A plate ties the upper half of a benchtop pipetting robot to its base; please design it, 100 a year. In mm, x/y from the middle of the front edge.

Below: housing rim, 470 x 388, and pillars with M6 threads at ±212/24, ±212/364.
Above: deck over x ±229, y 5–295, with M4 screws at -195/45, -195/270, 217/45, 217/270 reaching 5 mm in; wall, M4 threads at y 304, x 0, ±150; posts, M4 threads at ±229/318, ±229/374; circuit board on M3 standoffs at -30±85/352±28, -44/380, -26/324; M4 earth stud -204/326.
Through it: 60 x 80 waste tube -133/113; M5 x 0.5 sensors -188/14, -172/14; cables -165/338.

The head hangs from the wall and presses tips on with 120 N anywhere over the deck. Mains parts lie below, so a 50 ml spill ahead of the wall must stay above. The machine weighs 33.6 kg; 40 is the limit.

Screw heads set the thickness. Deck and housing rim lie flat against the two faces, so the M6 heads above and the M4 heads below are countersunk. An M6 head sinks 3.4 mm; in 6 mm of plate 2.6 mm stay under it, in 4 mm only 0.6. Six millimetres also hold the deck's M4 screws over their full 5 mm.

Strength is ample. The head's push comes back up through the wall and posts, so it bends the plate like a cantilever. The lever is at most 369 mm, from the deck's front edge to the rear post screws, and no section is narrower than 400 mm, or 2,400 mm³: 120 x 369 / 2,400 = 18.5 MPa, where the alloy yields at some 275.

I mill it from aluminium 6061-T6 plate and anodise it, save for the hole and seat of the earth stud: the oxide insulates, so they are masked and stay bare. Steel would add 5.4 kg of the 6.4 kg left.

Against spills, the tube's opening has only 0.2 mm of play on each side, which silicone fills, and the sensors screw into threads of their own, with silicone on them, since a thread alone seeps. The one large open hole, 50 x 40 mm for the cables, lies behind the wall, whose foot is bedded in silicone, so no spill from the deck arrives there. The holes of the four deck screws and the two front M6 screws go right through as well, so these screws must be set in silicone too.

CAD program (build123d, mm):

```python
"""Base plate. x and y are the brief's; z counts from the bench, so the underside lies at 108."""

from build123d import *

WAY = {"+X": (1, 0, 0), "-X": (-1, 0, 0), "+Y": (0, 1, 0), "-Y": (0, -1, 0), "+Z": (0, 0, 1), "-Z": (0, 0, -1)}
CLEAR = {2.5: 2.9, 3: 3.4, 4: 4.5, 5: 5.5, 6: 6.6}  # ISO 273 clearance holes
CUT = Mode.SUBTRACT


def grid(firsts, seconds):
    return [(a, b) for a in firsts for b in seconds]


def about(middle, width):
    return middle - width / 2, middle + width / 2


def square(middle, a, b):
    return grid(about(middle[0], a), about(middle[1], b))


def on(side, level, spots):
    """Places on a face that looks toward side; each spot gives the two other coordinates."""
    k = "XYZ".index(side[1])
    x, y, z = WAY[side]
    return [Plane((*s[:k], level, *s[k:]), x_dir=(abs(z) - y, x, 0), z_dir=(x, y, z)).location for s in spots]


HALF, DEPTH = 235, 388
SHELL_Z = 108
PLATE_Z = 114
PILLARS = grid((-212, 212), (24, 364))
WASTE = (-133, 113)
COLLAR = (60, 80)
REED = (-180, 14)
REEDS = grid(about(REED[0], 16), [REED[1]])  # the two M5 x 0.5 sensors
PLATE_EARTH = (-204, 326)
DUCT = (-165, 338)
DECK_SCREWS = grid((-195, 217), (45, 270))
POST_FEET, WALL_FEET = (318, 374), grid((-150, 0, 150), [304])
POST_FOOT_X = 229
BOARD_AT = (-30, 352, PLATE_Z + 10)
BOARD_HOLES = square((0, 0), 170, 56) + [(-14, 28), (4, -28)]


def moved(spots, *middles):
    return [(m[0] + a, m[1] + b) for m in middles for a, b in spots]


def block(x, y, z, mode=Mode.ADD):
    with Locations((min(x), min(y), min(z))):
        Box(abs(x[1] - x[0]), abs(y[1] - y[0]), abs(z[1] - z[0]), align=Align.MIN, mode=mode)


def drill(places, d, depth=None):
    with Locations(places):
        Hole(d / 2, depth)


def sink(places, d):
    """Countersinks for ISO 10642 heads."""
    with Locations(places):
        CounterSinkHole(CLEAR[d] / 2, 1.12 * d, counter_sink_angle=90)


with BuildPart() as p:
    block((-HALF, HALF), (0, DEPTH), (SHELL_Z, PLATE_Z))
    with BuildSketch(Plane.XY.offset(SHELL_Z)):
        with Locations(WASTE):
            RectangleRounded(COLLAR[0] + 0.4, COLLAR[1] + 0.4, 4)
        with Locations(DUCT):
            RectangleRounded(50, 40, 8)
    extrude(amount=PLATE_Z - SHELL_Z, mode=CUT)
    sink(on("+Z", PLATE_Z, PILLARS), 6)
    sink(on("-Z", SHELL_Z, WALL_FEET + grid((-POST_FOOT_X, POST_FOOT_X), POST_FEET)), 4)
    drill(on("+Z", PLATE_Z, DECK_SCREWS + [PLATE_EARTH]), 4)
    drill(on("+Z", PLATE_Z, moved(BOARD_HOLES, BOARD_AT)), 3)
    drill(on("+Z", PLATE_Z, REEDS), 5)

result = p.part
```
